One bracket is to carry the two front sensors of a robot and close a gap behind them. Datum: the lidar's axis, at the top of four M4 spacers.

- Spacers: 37 mm to each side, 19 mm ahead and 43 mm behind.
- Lidar, 190 g, stands on top: four M3 screws from below at ±22 mm.
- Depth camera, 75 g, hangs underneath: two M3 screws at ±22 mm, 41 mm ahead.
- The lidar looks out of a slot 60 to 114 mm up. The slot's rear walls leave a 65 mm gap in the middle, 47 mm behind; most of it should be blinded.
- The slot's floor ends 53 mm behind. That edge is straight for 33 mm each side, then slants back at 42 degrees.
- Two leads of up to 4 mm go rearward at 24 mm up.
- Everything enters from below through an opening 96 mm wide, from 59 mm ahead to 65 mm behind.
- 1,000 a year.

Both sensors and the blind can share one folded sheet, so that they stay in line and come out together. It is 1.5 mm DC01, laser-cut with all its holes, bent once and powder-coated; the sensors weigh under 300 g.

The level part is 90 mm wide, so it passes the 96 mm opening. It runs from 51 mm ahead of the lidar to 59 mm behind, where the sheet turns up. There the upright stands behind the slot's floor and still 6 mm inside the opening's rear edge.

The upright is 111 mm high and ends 3 mm below the slot's ceiling. At full width it would strike the slanting edges of the slot's floor, so it narrows to 60 mm before it gets there. That still covers 60 of the gap's 65 mm.

A 16 mm hole at 24 mm up takes a grommet for the two leads, so the cut edge can't chafe them.

The part in FreeCAD (millimetres):

```python
"""Sensor shelf. Carries the lidar above and the depth camera below; its upright blinds the gap between the slot's walls.

Drawn where it stands in the robot, front toward -y and z up: the brief's datum is at (0, -209, 161.96)."""

import math

import FreeCAD as App
import Part
from FreeCAD import Vector

SKIN = 1.52
PLATE = 3.04
CLEAR = {3: 3.4, 4: 4.5, 5: 5.5, 6: 6.6, 10: 10.5}
CABLE_HOLE = 16
UNDER_Z = 110
SLOT_Z0 = 222
LIDAR_Y = -209
FLOOR_Z = UNDER_Z - PLATE
SHELF_LIFT, SHELF_X, SHELF_YS, BLIND_X, BLIND_Z = 55, 45, (-260, -150), 30, 273
SHELF_Z = FLOOR_Z + SHELF_LIFT
SHELF_POSTS = [(x, y) for x in (37, -37) for y in (-228, -166)]
LIDAR_SCREW, CAMERA_SCREW, CAMERA_Y, LIDAR_WAY = 22, 22, -250, SHELF_Z + 24


def folded(front, rear, low, high, t=SKIN, r=SKIN):
    """The section of a folded sheet, in the side view (y, z); r is the inside radius."""
    x = -SHELF_X
    y, z = rear - t - r, low + t + r  # centre of the bend

    def on_bend(radius):
        return [Vector(x, y + radius * math.cos(a), z + radius * math.sin(a))
                for a in (-math.pi / 2, -math.pi / 4, 0)]

    outer, inner = on_bend(r + t), on_bend(r)
    front_low, front_top = Vector(x, front, low), Vector(x, front, low + t)
    rear_top, inside_top = Vector(x, rear, high), Vector(x, rear - t, high)
    edges = [
        Part.LineSegment(front_low, outer[0]),
        Part.Arc(*outer),
        Part.LineSegment(outer[2], rear_top),
        Part.LineSegment(rear_top, inside_top),
        Part.LineSegment(inside_top, inner[2]),
        Part.Arc(inner[2], inner[1], inner[0]),
        Part.LineSegment(inner[0], front_top),
        Part.LineSegment(front_top, front_low),
    ]
    return Part.Face(Part.Wire([e.toShape() for e in edges]))


def window(y, corners, depth=2 * SKIN):
    """A cutter through corners (x, z) of the front view at y."""
    points = [Vector(x, y - depth, z) for x, z in corners]
    return Part.Face(Part.makePolygon(points + points[:1])).extrude(Vector(0, 2 * depth, 0))


def holes(z, places, d, depth=2 * SKIN):
    return [Part.makeCylinder(d / 2, 2 * depth, Vector(x, y, z - depth)) for x, y in places]


def four(u, v, at=(0, 0)):
    return [(at[0] + a * u, at[1] + b * v) for a in (1, -1) for b in (1, -1)]


def pair(u, v=0):
    return [(u, v), (-u, v)]


front, rear = SHELF_YS
shelf = folded(front, rear, SHELF_Z, BLIND_Z).extrude(Vector(2 * SHELF_X, 0, 0))

cutters = []
for s in (1, -1):
    cutters.append(window(rear, [(s * SHELF_X, SLOT_Z0 - 30), (s * BLIND_X, SLOT_Z0 - 15), (s * BLIND_X, BLIND_Z), (s * SHELF_X, BLIND_Z)]))
cutters.append(Part.makeCylinder(CABLE_HOLE / 2, 4 * SKIN, Vector(0, rear - 2 * SKIN, LIDAR_WAY), Vector(0, 1, 0)))
cutters += holes(SHELF_Z, SHELF_POSTS, CLEAR[4])
cutters += holes(SHELF_Z, four(LIDAR_SCREW, LIDAR_SCREW, (0, LIDAR_Y)) + pair(CAMERA_SCREW, CAMERA_Y), CLEAR[3])

result = shelf.cut(cutters)
Part.show(result)
```
